A small servo motor stands shaft down over a belt drive in a robot forearm. It needs a mounting that also sets the belt's tension.

- Datum: motor axis at its middle position. Four pillars with M4 threads stand at (±12, ±44) mm; the belt pulls along the first of these directions.
- Motor: 40 mm square, pilot Ø30, four 4.5 mm flange holes on Ø46 at 45°. Its screws go in from the motor's side.
- The motor must shift at least 1.5 mm each way along the belt.
- The belt's middle runs 11.5 mm below the motor's face; allow 150 N of side pull.
- Motor and brake weigh about 0.6 kg.
- Indoors, under a cover. 60 a year.

The motor has to slide along the belt and then be locked. The plate therefore has slots over the pillars and fixed threads for the motor: loosen four screws, pull, tighten.

The slots are 8.5 × 4.5 mm, which gives an M4 screw 2 mm of travel each way. They all point along the belt, so the motor can't wander sideways by more than the screw clearance.

Laser-cut S235, 4 mm thick, gives nearly six turns of M4, so the motor screws need no nuts underneath, where the belt runs. The side pull tilts the plate with only 150 × 11.5 mm = 1.7 N·m.

A 30.3 mm hole clears the pilot. The outline, 46 × 104 mm, is little wider than the motor and leaves about 6 mm of metal outside the slots. The plate is tumbled and zinc plated.

The part in build123d (millimetres):

```python
"""J4 motor plate."""

import math
from typing import NamedTuple
from build123d import *

PITCH = {3: 0.5, 4: 0.7, 5: 0.8, 6: 1.0, 8: 1.25, 10: 1.5, 12: 1.75, 20: 2.5}
CLEAR = {3: 3.4, 4: 4.5, 5: 5.5, 6: 6.6, 8: 9.0}
REAM_STOCK, REAM_ROOM = 0.2, 1.8  # the drill is so much smaller than the reamer, and goes so much deeper
CENTRE = [(0, 0)]


class Holes(NamedTuple):
    """Like holes in one face, whose z points out of the metal. kind: drill, ream, ream blind, tap (blind) or tap through."""

    face: Plane
    at: list
    d: float
    depth: float
    kind: str = "drill"
    bore: tuple = (0, 0)  # counterbore: diameter, depth
    sink: float = 0  # diameter of a 90 degree countersink
    fine: float = 0  # pitch of a fine thread

    @property
    def pitch(self):
        return self.fine or PITCH[self.d]

    def seats(self, frame=Location(), lift=0):
        """Where the screws of these holes bear."""
        return [frame * self.face.location * Pos(x, y, lift - self.bore[1]) for x, y in self.at]

    def threads(self):
        ends = [[list(self.face.from_local_coords((x, y, z))) for z in (0, -self.depth)] for x, y in self.at]
        return [{"male": False, "d": self.d, "pitch": self.pitch, "from": a, "to": b} for a, b in ends]


def top(z):
    return Plane.XY.offset(z)


def polar(r, angle, x=0):
    return x + r * math.cos(math.radians(angle)), r * math.sin(math.radians(angle))


def circle_of(count, pcd, start=0, x=0):
    return [polar(pcd / 2, start + 360 * k / count, x) for k in range(count)]


def pairs(*points):
    """Each point and its mirror image across y = 0."""
    return [(x, side * y) for x, y in points for side in (1, -1)]


def corners(x, y):
    return pairs((x, y), (-x, y))


class Frame(NamedTuple):
    """A servo motor's mounting face."""

    size: float
    diagonal: float
    pilot: float
    pcd: float
    screw: int
    shaft: float
    shaft_length: float
    flange: float


FRAME_40 = Frame(40, 54, 30, 46, 4, 8, 25, 5)
J4_PLATE_T = 4
J4_PILLARS_AT = corners(12, 44)
J4_PLATE = (46, 104)
TENSION_TRAVEL = 4


def rectangle(size, plane=Plane.XY, radius=0, at=CENTRE):
    with BuildSketch(plane) as drawn:
        with Locations(*at):
            RectangleRounded(*size, radius) if radius else Rectangle(*size)
    return drawn.sketch


def slots(length, width, plane=Plane.XY, at=CENTRE, rotation=0):
    with BuildSketch(plane) as drawn:
        with Locations(*at):
            SlotOverall(length, width, rotation=rotation)
    return drawn.sketch


def cutter(profile):
    return Solid.revolve(Face(Wire.make_polygon([(r, 0, z) for r, z in profile])), 360, Axis.Z)


def drill(*tables):
    """Cuts sets of holes. A blind thread has three pitches of core hole under it, a blind reamed hole a short one."""
    tools = []
    for holes in tables:
        r, (bore, sunk) = holes.d / 2, holes.bore
        mouth = [(bore / 2, 0), (bore / 2, -sunk), (r, -sunk)] if bore else [(holes.sink / 2, 0), (r, r - holes.sink / 2)] if holes.sink else [(r, 0)]
        foot = [(r, -holes.depth), (0, -holes.depth)]
        if holes.kind in ("tap", "ream blind"):
            less, beyond = (holes.pitch, 3 * holes.pitch) if holes.kind == "tap" else (REAM_STOCK, REAM_ROOM)
            core, floor = r - less / 2, -holes.depth - beyond
            foot[1:] = [(core, -holes.depth), (core, floor), (0, floor - 0.6 * core)]
        tool = cutter([(0, 0), *mouth, *foot])
        tools += [tool.moved(holes.face.location * Pos(x, y)) for x, y in holes.at]
    add(tools, mode=Mode.SUBTRACT)


def plate(size, t, radius, *holes):
    with BuildPart() as part:
        extrude(rectangle(size, radius=radius), t)
        drill(*holes)
    return part.part


def motor_plate_threads(frame, t):
    return Holes(top(t), circle_of(4, frame.pcd, 45), frame.screw, t, "tap through")


frame = FRAME_40
size = J4_PLATE
t = J4_PLATE_T
pillars = J4_PILLARS_AT

with BuildPart() as part:
    add(plate(size, t, 5, Holes(top(t), CENTRE, frame.pilot + 0.3, t), motor_plate_threads(frame, t)))
    extrude(slots(CLEAR[frame.screw] + TENSION_TRAVEL, CLEAR[frame.screw], at=pillars), t, mode=Mode.SUBTRACT)

result = part.part
```
